A squat pump rotor running at 51,000 rpm needs 35 to 40 g more mass at the low end of its shaft, to keep its critical speeds below running speed; this disc supplies it, clamps the lower bearing and takes balancing screws from below. Measured down from the bearing's inner ring, which is 12 mm across, the 8.004 mm journal ends at 7 mm and an M5 stud at 14 mm, where a flange nut 11.8 mm across and 5 mm high presses upward with about 1,800 N. The fixed bearing holder ends at 3 mm, leaving a 22 mm opening round the shaft; the disc goes in through a 36 mm bore, and a cap closes that bore at 16 mm. Yearly need: 600.

Mass in a small space calls for steel: at 30 mm across and 8 mm thick, the disc weighs about 37 g in 304 stainless, where aluminium would give 13 g. It is turned, and its 8.01 mm bore centres it closely on the journal, as balance at this speed requires.

A boss 10.5 mm across and 4 mm long reaches through the holder's opening and touches only the bearing's inner ring. It keeps the disc 1 mm below the holder. The nut's force puts 1,800 N/36 mm2 = 50 MPa into it.

From below, a recess 14 mm wide and 4 mm deep takes the nut. Without it the nut would find only 2 mm of stud. The recess's floor lies 1 mm beyond the end of the journal, so the nut clamps the disc and not the shaft.

Eight M3 holes on a 22 mm circle hold the balancing screws. They are blind and open toward the cap's side, where a key can reach them.

CAD program (build123d, mm):

```python
"""Shaft washer. z runs upward; the bearing's inner ring, the brief's datum, stands on the boss at z = 31."""

from math import cos, radians, sin, tan
from build123d import *

METRIC = {3: (0.5, 3.4, 5.5, 2.5), 4: (0.7, 4.5, 7, 3), 5: (0.8, 5.5, 8.5, 4), 6: (1, 6.6, 10, 5)}
LOWER_Z = 31
SHAFT_NECK_R = 5.25
WASHER_BORE_R, WASHER_R, WASHER_Z, WASHER_T, WASHER_RECESS_R, SHAFT_NUT_Z = 4.005, 15, 19, 8, 7, 23  # nut tightened to 1.8 Nm
TRIMS = 8
TRIM_THREAD = 3
TRIM_DEPTH = 5
WASHER_TRIM_R = 11


def circle_of(radius, count=4, start=0):
    angles = [radians(start + 360 * i / count) for i in range(count)]
    return [(radius * cos(a), radius * sin(a)) for a in angles]


WASHER_TRIMS = circle_of(WASHER_TRIM_R, TRIMS)
FLIP = Rot(180, 0, 0)
WASHER_OUTSIDE = [(SHAFT_NECK_R, LOWER_Z), (SHAFT_NECK_R, WASHER_Z + WASHER_T), (WASHER_R, WASHER_Z + WASHER_T), (WASHER_R, WASHER_Z)]
WASHER_RECESS = [(WASHER_RECESS_R, WASHER_Z), (WASHER_RECESS_R, SHAFT_NUT_Z), (WASHER_BORE_R, SHAFT_NUT_Z)]


def turned(profile):
    with BuildPart() as part:
        with BuildSketch(Plane.XZ):
            Polygon(*dict.fromkeys(profile), align=None)
        revolve(axis=Axis.Z)
    return part.part


def drilled(d, depth, point=140):
    """A blind hole down from z = 0, with the drill's point."""
    return turned([(0, 0), (d / 2, 0), (d / 2, -depth), (0, -depth - d / 2 * tan(radians(90 - point / 2)))])


def tapped(d, depth, core_depth=None):
    pitch = METRIC[d][0]
    return drilled(d - pitch, core_depth or depth + 2 * pitch) + turned([(0, 0), (d / 2 + 0.2, 0), (d / 2, -0.2), (d / 2, -depth), (0, -depth)])


with BuildPart() as washer:
    add(turned(WASHER_OUTSIDE + WASHER_RECESS + [(WASHER_BORE_R, LOWER_Z)]))
    with Locations([Pos(x, y, WASHER_Z) * FLIP for x, y in WASHER_TRIMS]):
        add(tapped(TRIM_THREAD, TRIM_DEPTH), mode=Mode.SUBTRACT)

result = washer.part
```
